On a crate gripper, a cover is needed over an air cylinder 45 square that reaches from 73 to 131 in front of the centre block's middle, its axis 24 above the block's underside. The block, 73 deep to its front face, has a ledge 50 above its underside from 59 forward, with M5 threads 60 either side and 66.5 forward; a tube union with an 8 mm thread must pass 33 to the left, seen from the front, and 83 forward. A beam moves between 142 and 167 forward, carrying a guard 156 wide and 30 long that slides under the cover, with a 2 mm lip bent down against the beam's inner face; side gaps that close must leave 25 mm for fingers (ISO 13854), and 60 covers are made a year.

The cover may be leaned on and knocked by crates, so it is 2 mm S235, laser cut, bent to a channel and painted. It rests on the ledge with two M5 screws, 3.5 mm above the cylinder.

The top runs from 59.5 to 141 forward, 1 mm short of the closed beam, so hardly any gap shows from above. When the beam moves out, its own guard fills the opening. The cover is 168 wide, which leaves 164 inside for the 156 mm guard.

The sides need the opposite treatment. A skirt reaching the beam would pinch a finger as it closes, and the guard's lip closes to 140, 2 mm nearer than the beam. Skirts that stop 25 mm short of the beam would leave only 23 mm beside the lip, so they end at 115, 25 mm short of the lip itself. They start at 73.5, just clear of the block, and hang 36 deep, past the cylinder's axis. An 8.5 mm hole takes the tube union.

One trap is left, which the cover can't cure alone. Just under the top, the rear edge of a guard 30 mm long closes from 137 to 112, past the skirts' ends and only 4 mm inside them, and can nip a finger put in from the side. The guard's designer is therefore asked to lengthen it from 30 to 51 mm: its edge then runs from 116 to 91, at most 1 mm ahead of the skirts' ends, where no finger fits, and still clear of the tube union. The gripper must not be used with the shorter guard. The model below doesn't include the guard.

CAD program (CadQuery, mm):

```python
"""Front deck, lying on its back: z = 0 is its top face and z points down; y counts forward from the block's middle, and x to the right as seen from the front."""

import cadquery as cq

SIDES = (-1, 1)
CLEARANCE = {4: 4.5, 5: 5.5, 6: 6.6, 8: 9, 10: 11, 12: 13.5}

TUBE = 35
CENTRE_W = 146
LEDGE_Y = 59
CLAMP_L = 58
CLAMP_OUT = 7
ROD_WASHER = (8.4, 21, 4)  # DIN 7349
BULKHEAD_AT = (-33, -83)
BULKHEAD_D = 8
DECK_W = 168
DECK_T = 2
DECK_SKIRT = 36
DECK_SCREW = (60, 66.5)
DECK_GAP = 0.5
FRONT_DECK_TO = 141
FINGER_ROOM = 25
GUARD_T = 2  # the lip of the beam's guard comes so much nearer than the beam
BEAM_Y = CENTRE_W / 2 + CLAMP_L + CLAMP_OUT + ROD_WASHER[2] + TUBE / 2


def angle_section(plane, t, r, along, up):
    """Sheet bent square: the outer corner lies at the origin, one leg runs along -x and one up."""
    return (
        plane.moveTo(-along, 0)
        .lineTo(-r - t, 0)
        .tangentArcPoint((0, r + t), relative=False)
        .lineTo(0, up)
        .lineTo(-t, up)
        .lineTo(-t, r + t)
        .tangentArcPoint((-r - t, t), relative=False)
        .lineTo(-along, t)
        .close()
    )


def channel(t, w, y, up, skirts=None):
    """Sheet with two sides bent up, w over them; skirts: where these begin and end."""
    start, end = skirts or y
    sheet = cq.Workplane("XY", origin=(0, y[0], 0)).box(
        w - 4 * t, y[1] - y[0], t, centered=(True, False, False)
    )
    plane = cq.Workplane("XZ", origin=(w / 2, end, 0))
    side = angle_section(plane, t, t, 3 * t, up).extrude(end - start)
    return sheet.union(side).union(side.mirror("YZ"))


end = FRONT_DECK_TO
beam = BEAM_Y - TUBE / 2

screw_holes = (
    cq.Workplane("XY")
    .pushPoints([(s * DECK_SCREW[0], DECK_SCREW[1]) for s in SIDES])
    .circle(CLEARANCE[5] / 2)
    .extrude(DECK_T)
)
bulkhead_hole = (
    cq.Workplane("XY")
    .center(BULKHEAD_AT[0], -BULKHEAD_AT[1])
    .circle((BULKHEAD_D + 0.5) / 2)
    .extrude(DECK_T + 1)
)

result = (
    channel(
        DECK_T,
        DECK_W,
        (LEDGE_Y + DECK_GAP, end),
        DECK_SKIRT,
        (CENTRE_W / 2 + DECK_GAP, beam - GUARD_T - FINGER_ROOM),
    )
    .cut(screw_holes)
    .cut(bulkhead_hole)
)
```
